This part turns the steering spindle of a robot's powered castor and clamps the spindle's bearing. Heights in mm from the top face of that bearing's inner ring.

- Spindle: 22 diameter up to 10, then relieved; an M20 × 1 thread starts at 12 and takes a 32 mm ring nut, which clamps downward.
- Key: 4 wide and 8 long with round ends, from 1 to 9, its top 12.5 from the axis.
- Bearing inner ring: 25 bore, about 30 outside. The outer ring must not be touched.
- Pinion: 20 teeth, module 1, 20° pressure angle, 34 from the axis, teeth from 4 to 12.
- Housing: top at 3.2 with a 37 opening; above it a pocket of 52 diameter.
- Torque 2 N m rated, 5 N m peak, both ways, up to 60 rpm; greased and enclosed.
- 20 a year.

Centres of 34 mm and a 20 tooth pinion fix 48 teeth at module 1. The tip circle is 50 mm, which leaves 1 mm to the pocket all round.

At 5 N m the tooth carries 5 / 0.024 = 208 N. Over 8 mm of face that bends the root with about 65 MPa, so steel isn't needed, and 7075-T6 saves weight. The key presses harder: 5 / 0.011 = 455 N on 1.5 × 4 mm of straight flank gives 76 MPa, still easy for this alloy.

A 30 mm boss, 4 mm high, passes through the housing's opening and bears on the inner ring only. It lifts the teeth 0.8 mm clear of the housing. The gear is 12 mm high in all, 2 mm more than the spindle's seat, so the nut clamps gear and ring, not the shoulder.

The blank is turned, hobbed on its own bore so that the teeth run true to it, and then broached for the key. The teeth are thinned by 0.06 mm for backlash.

CAD program (FreeCAD, mm):

```python
"""Steering gear. The top face of the bearing's inner ring is z = 6."""

import math
import FreeCAD as App
import Part
from FreeCAD import Vector

LEAD_IN = 0.4  # chamfer on the bore's lower mouth
SLEW_W = 8
SLEW_SUNK = 2
MODULE = 1
GEAR_TEETH = 48
BACKLASH = 0.06
GEAR_Z0, GEAR_Z1, GEAR_BORE, GEAR_BOSS = 10, 18, 22, 30
KEY_W = 4
KEYWAY_TO = 12.8


def polar(r, angle):
    return Vector(r * math.cos(math.radians(angle)), r * math.sin(math.radians(angle)), 0)


def disc(d, z0, z1):
    return Part.makeCylinder(d / 2, z1 - z0, Vector(0, 0, z0))


def block(x0, x1, y0, y1, z0, z1):
    return Part.makeBox(x1 - x0, y1 - y0, z1 - z0, Vector(x0, y0, z0))


def spline(points):
    curve = Part.BSplineCurve()
    curve.interpolate(points)
    return curve.toShape()


def gear_outline(teeth):
    """Involute teeth, 20 degrees; one tooth lies on +x."""
    pitch = MODULE * teeth / 2
    base, root, tip = pitch * math.cos(math.radians(20)), pitch - 1.25 * MODULE, pitch + MODULE

    def involute(r):
        a = math.acos(base / max(r, base))
        return math.degrees(math.tan(a) - a)

    def half(r):
        return 90 / teeth - math.degrees(BACKLASH / 2 / pitch) + involute(pitch) - involute(r)

    radii = [root + (tip - root) * k / 5 for k in range(6)]
    edges = []
    for k in range(teeth):
        a, step = 360 * k / teeth, 360 / teeth
        edges += [
            spline([polar(r, a - half(r)) for r in radii]),
            Part.Arc(polar(tip, a - half(tip)), polar(tip, a), polar(tip, a + half(tip))).toShape(),
            spline([polar(r, a + half(r)) for r in reversed(radii)]),
            Part.Arc(polar(root, a + half(root)), polar(root, a + step / 2), polar(root, a + step - half(root))).toShape(),
        ]
    return Part.Face(Part.Wire(edges))


SLEW_TOP = SLEW_W - SLEW_SUNK

gear = gear_outline(GEAR_TEETH).translated(Vector(0, 0, GEAR_Z0)).extrude(Vector(0, 0, GEAR_Z1 - GEAR_Z0))
gear = gear.fuse(disc(GEAR_BOSS, SLEW_TOP, GEAR_Z0)).removeSplitter()
gear = gear.cut(disc(GEAR_BORE, SLEW_TOP, GEAR_Z1))
gear = gear.cut(Part.makeCone(GEAR_BORE / 2 + LEAD_IN, GEAR_BORE / 2 - LEAD_IN, 2 * LEAD_IN, Vector(0, 0, SLEW_TOP)))
gear = gear.cut(block(0, KEYWAY_TO, -KEY_W / 2, KEY_W / 2, SLEW_TOP, GEAR_Z1))

result = gear.removeSplitter()
Part.show(result)
```
